A drone carries cleaning concentrate in a plastic bottle, which crews refill at the roadside wearing gloves. Design its closure.

Measure down from the neck's mouth:
- The neck has a 50 mm male thread of 3 mm pitch, 15 mm long, and a 38 mm bore. A 58 mm flange begins 19.5 mm down.
- A foam ring, 38 x 50 mm and 4 mm thick, seals on the mouth. It should close to 2.8 mm, and must stay in the closure when that is off.
- The drone's belly is 45 mm above the mouth.
- A pump draws up to 120 mL/min out of the bottle, which has no other air inlet.
- The contents are detergent. The drone tilts in flight, and splashes must stay small.
- 50 a year.

HDPE stands up to detergent. At 50 a year a mould would not pay, so the cap is turned from bar with its thread cut on the lathe.

It is 60 mm across and 20 mm high. The thread engages for 12 mm, four turns, and the rim stops about 5 mm above the neck's flange, so the foam ring is always what stops the cap. The thread ends 5 mm below the roof, which leaves a plain groove for the ring to snap into. Sixteen flutes, 1.5 mm deep, give gloves a grip.

Air enters through a 1 mm hole in the 3 mm roof. At 120 mL/min, or 2 mL/s, it moves at only 2.5 m/s, so the bottle does not draw in. A larger hole would gain nothing and would spill more in a tilt.

CAD program (FreeCAD, mm):

```python
"""Bottle cap. A pinhole lets air follow the additive.
Origin amid the roof's underside, which presses the foam ring: 2.8 mm above the neck's mouth when the cap is closed."""

import math
import FreeCAD as App
import Part
from FreeCAD import Vector

FLUTE_D = 6.35
BOTTLE_NECK = (50, 58, 44, 38)
BOTTLE_CAP = (60, 20, 16)
CAP_ROOF = 3
VENT_D = 1
CAP_FLUTE_DEEP, CAP_FLUTE_L = 1.5, 13


def turned(edges):
    """Revolves a half section, drawn in the XZ plane, about z."""
    return Part.Face(Part.Wire(edges)).revolve(Vector(0, 0, 0), Vector(0, 0, 1), 360)


def flutes(d, count, deep, top, length):
    """The finger flutes round a grip."""
    pcd = d + FLUTE_D - 2 * deep
    flute = Part.makeCylinder(FLUTE_D / 2, length, Vector(pcd / 2, 0, top - length))
    return [flute.rotated(Vector(0, 0, 0), Vector(0, 0, 1), 360 * (k + 0.5) / count) for k in range(count)]


d, h, flute_count = BOTTLE_CAP
thread_d = BOTTLE_NECK[0]
vent = VENT_D

profile = Part.makePolygon([Vector(x, 0, z) for x, z in [
    (d / 2 - 3, CAP_ROOF),
    (vent / 2, CAP_ROOF),
    (vent / 2, 0),
    (thread_d / 2, 0),
    (thread_d / 2, CAP_ROOF - h),
    (d / 2 - 0.5, CAP_ROOF - h),
    (d / 2, CAP_ROOF - h + 0.5),
    (d / 2, CAP_ROOF - 3),
]])
bend = 3 * math.sqrt(0.5)
rounding = Part.Arc(
    Vector(d / 2, 0, CAP_ROOF - 3),
    Vector(d / 2 - 3 + bend, 0, CAP_ROOF - 3 + bend),
    Vector(d / 2 - 3, 0, CAP_ROOF),
).toShape()

part = turned(profile.Edges + [rounding])
part = part.cut(flutes(d, flute_count, CAP_FLUTE_DEEP, CAP_ROOF, CAP_FLUTE_L))

result = part.removeSplitter()
Part.show(result)
```
